The bowl of a small centrifuge has a hole in its floor for the motor, and spilt samples must not run through it. Heights are from the floor's upper face.
- Floor: 2.2 mm thick, hole 46 mm across.
- Motor: 35 mm across, top edge rounded at 2 mm radius, rises to 5 mm and spins. Above it a collar, 13 mm across, from 7.3 to 14.3 mm, then a hub 22.8 mm across.
- Motor and hub hang on soft mounts and sway 0.8 mm at the mounts, more higher up. Nothing may touch them.
- A full spill stands about 5 mm deep in the bowl.
- Room above the floor: 64 mm across, 20 mm high.
- Wiped with 70% ethanol.
- Fitted by hand from above, without screws or glue; 10,000 a year.

Liquid 5 mm deep has to be kept from a hole that must stay open for a moving hub, so the cover is a dam: a rubber boot that stands 15 mm high, three times the depth of the spill.

It is pressed in EPDM, which stands ethanol and stretches enough to be fitted by hand. A groove grips the edge of the 46 mm hole. It is 1.95 mm wide for a 2.2 mm floor, so the rubber is squeezed by 0.25 mm and seals. The bead below is 48.4 mm across and tapered, so it pushes through and holds. A flange 57 mm across lies on the floor.

The crown narrows to a 31 mm opening, which leaves 4.1 mm round the hub. Inside, the motor has about 3.1 mm at the closest place. Both allow for the sway and some tilt. In the mould the bead is the only undercut, and it strips out.

CAD program (OpenSCAD, mm):

```openscad
// Motor cover. A rubber boot, buttoned into the bowl's floor.

$fn = 96;

RIM_WALL = 2.2;
BOWL_HOLE_R = 23;
COVER_R = 28.5;
COVER_HOLE_R = 15.5;
COVER_H = 15;
COVER_SQUEEZE = 0.25;

function unit(v) = v / norm(v);

// The arc that rounds corner p, between its neighbours a and b.
function rounded(a, p, b, radius) =
    let (
        d = unit(p - a),
        e = unit(b - p),
        turn = atan2(cross(d, e), d * e),
        side = sign(turn),
        start = p - d * radius * tan(abs(turn) / 2),
        centre = start + side * radius * [-d.y, d.x],
        from = atan2(d.y, d.x) - 90 * side,
        steps = ceil($fn * abs(turn) / 360) + 1
    )
    [for (i = [0 : steps])
        let (angle = from + turn * i / steps)
        centre + radius * [cos(angle), sin(angle)]];

// A profile of [r, z] or [r, z, corner radius], revolved about z.
module turned(points) {
    n = len(points);
    xy = [for (p = points) [p[0], p[1]]];
    rotate_extrude()
        polygon([for (i = [0 : n - 1])
            each len(points[i]) == 3
                ? rounded(xy[(i + n - 1) % n], xy[i], xy[(i + 1) % n], points[i][2])
                : [xy[i]]]);
}

r = BOWL_HOLE_R;
under = -RIM_WALL;

// crown, groove and bead
turned([
    [COVER_HOLE_R, COVER_H],
    [r - 1.4, 8, 3],
    [r + 0.3, 2.6, 2],
    [COVER_R, 1.5, 0.8],
    [COVER_R, -COVER_SQUEEZE],
    [r, -COVER_SQUEEZE],
    [r, under],
    [r + 1.2, under],
    [r + 1.2, under - 0.6],
    [r - 0.2, under - 2],
    [r - 2, under - 2],
    [r - 2.1, 2],
    [r - 3, 6.7, 1],
    [COVER_HOLE_R, COVER_H - 2.5]
]);
```
